- Function: cover the cables that climb from a robot's turret to its shoulder, and keep out dust and splashes (IP54).
- It closes on a flat plate. Datum: the shoulder axis on that plate's outer face; x forward, z up.
- Plate's outline: a lobe of 66 mm radius round the axis, narrowing to a foot from x = -230 to -136, whose lower edge is at z = -239.
- M6 threads in the plate, 10 mm deep: three at 57 mm from the axis, at -35, 45 and 125 degrees; the others at (-60, -139), (-128, -206), (-114, -49) and (-221, -165).
- Inside: a cable clamp 56 mm high at (-60, -60).
- It is taken off for cable work. People lean and step on such covers.
- Yearly need: 400.

This is a deep, curved shell that may be stepped on, and 400 are made a year. Folded sheet would need many welds, and an injection mould would hardly pay. A sand casting in A356 gives the shape directly, with 5 mm walls.

It is cast with its rim up and drafted by 3 degrees. The outside follows the plate's outline, and its outer edge is rounded by 10 mm. The shell stands 65 mm high, so its ceiling is 60 mm over the plate and 4 clear of the clamp. The rim has 2 mm of stock and is faced flat, to be bedded in sealant.

Seven bosses, 26 mm across at the top, run down inside to the joint, so the screws press on solid metal and not on the shell. The screws stand only 9 mm from the plate's edge, and at the heads' seats the drafted side is under 7 mm from their axes. Round counterbores 17 mm wide would cut out through it and leave edges as sharp as 30 degrees where people lean. So each boss has a milled notch instead, 24 mm deep and 17 wide at the screw, which widens outward through the side. Its edges are then 78 degrees or blunter, and 3 mm of metal or more stays between it and the inside. They are broken by 0.3 mm when the cover is deburred; the program draws them square. The heads bear all round and lie sunk, and M6 × 50 screws suffice: 41 mm of grip and 9 in the plate.

CAD program (CadQuery, mm):

```python
"""Duct cover. The shoulder axis lies at x = 150, z = 565; the plate's outer face is y = 261, and the cover rises from it toward +Y."""

import math
import cadquery as cq

CLEARANCE = 6.6  # for M6
DRAFT = 1.5
COVER_STOCK = 2


def polar(radius, angle, centre):
    return centre[0] + radius * math.cos(math.radians(angle)), centre[1] + radius * math.sin(math.radians(angle))


SHOULDER = (150, 565)
DUCT_FACE = 251
DUCT_PLATE, DUCT_TOP, DUCT_WALL, DUCT_BOSS = 10, 326, 5, 26
DUCT_JOINT = DUCT_FACE + DUCT_PLATE
DUCT_BODY = [(-58, 348, 22), (-8, 348, 22), (*SHOULDER, 66), (-72, 462, -40), (-58, 398, 22)]
DUCT_COVER_BOLTS = [polar(57, a, SHOULDER) for a in (-35, 45, 125)] + [(90, 426), (22, 359), (36, 516), (-71, 400)]
DUCT_GRIP = 41
# Each screw's notch widens outward through the cover's side, so that no sharp edge is left. Its edges are broken by 0.3, drawn square.
DUCT_NOTCH, DUCT_NOTCH_ANGLES = 8.5, (-35, 45, 125, -45, -45, 140, 160)  # half width at the screw; the way out from each


def outline(circles, level, inset=0):
    """The wire that arcs and tangents round the circles (x, z, radius) form at y = level."""
    circles = [(u, v, r - inset) for u, v, r in circles]
    pairs = list(zip(circles, circles[1:] + circles[:1]))
    normals = [math.degrees(math.atan2(b[1] - a[1], b[0] - a[0]) - math.acos((a[2] - b[2]) / math.dist(a[:2], b[:2])))
               for a, b in pairs]
    wire = cq.Workplane("XZ", origin=(0, level, 0)).moveTo(*polar(circles[0][2], normals[-1], circles[0]))
    for (a, b), arrive, leave in zip(pairs, normals[-1:] + normals[:-1], normals):
        turn = (leave - arrive) % 360 - (360 if a[2] < 0 else 0)
        wire = (wire.threePointArc(polar(a[2], arrive + turn / 2, a), polar(a[2], leave, a))
                .lineTo(*polar(b[2], leave, b)))
    return wire.close()


def slab(circles, low, high, edge, draft, inset=0):
    """A cast body, widest at its low end, with the edges of its high end rounded."""
    slope = math.tan(math.radians(draft))
    wires = [outline(circles, low, inset).val(), outline(circles, high, inset + slope * (high - low)).val()]
    return cq.Workplane(obj=cq.Solid.makeLoft(wires, True)).faces(">Y").edges().fillet(edge)


def duct_cover_casting():
    return slab(DUCT_BODY, DUCT_JOINT - COVER_STOCK, DUCT_TOP, edge=10, draft=3)


def duct_cover_room():
    room = slab(DUCT_BODY, DUCT_JOINT - COVER_STOCK, DUCT_TOP - DUCT_WALL, edge=5, draft=3, inset=DUCT_WALL)
    high = DUCT_TOP - DUCT_JOINT + COVER_STOCK
    boss = cq.Solid.makeCone(DUCT_BOSS / 2, DUCT_BOSS / 2 - high * math.tan(math.radians(DRAFT)), high)
    bosses = (cq.Workplane("XZ", origin=(0, DUCT_TOP, 0))
              .pushPoints(DUCT_COVER_BOLTS)
              .eachpoint(lambda at: boss.moved(at), True))
    return room.cut(bosses)


part = duct_cover_casting().cut(duct_cover_room())

# joint face
joint = cq.Workplane("XZ", origin=(0, DUCT_JOINT, 0))
part = part.cut(joint.rect(5000, 5000).extrude(2 * COVER_STOCK), clean=False)

# screw notches
for spot, angle in zip(DUCT_COVER_BOLTS, DUCT_NOTCH_ANGLES):
    circles = [(*spot, DUCT_NOTCH), (*polar(20, angle, spot), DUCT_NOTCH + 3.5)]
    part = part.cut(outline(circles, DUCT_JOINT + DUCT_GRIP).extrude(-50), clean=False)

# screw holes
holes = (cq.Workplane("XZ", origin=(0, DUCT_JOINT, 0))
         .pushPoints(DUCT_COVER_BOLTS)
         .circle(CLEARANCE / 2)
         .extrude(-DUCT_GRIP))
part = part.cut(holes, clean=False)

result = part
```
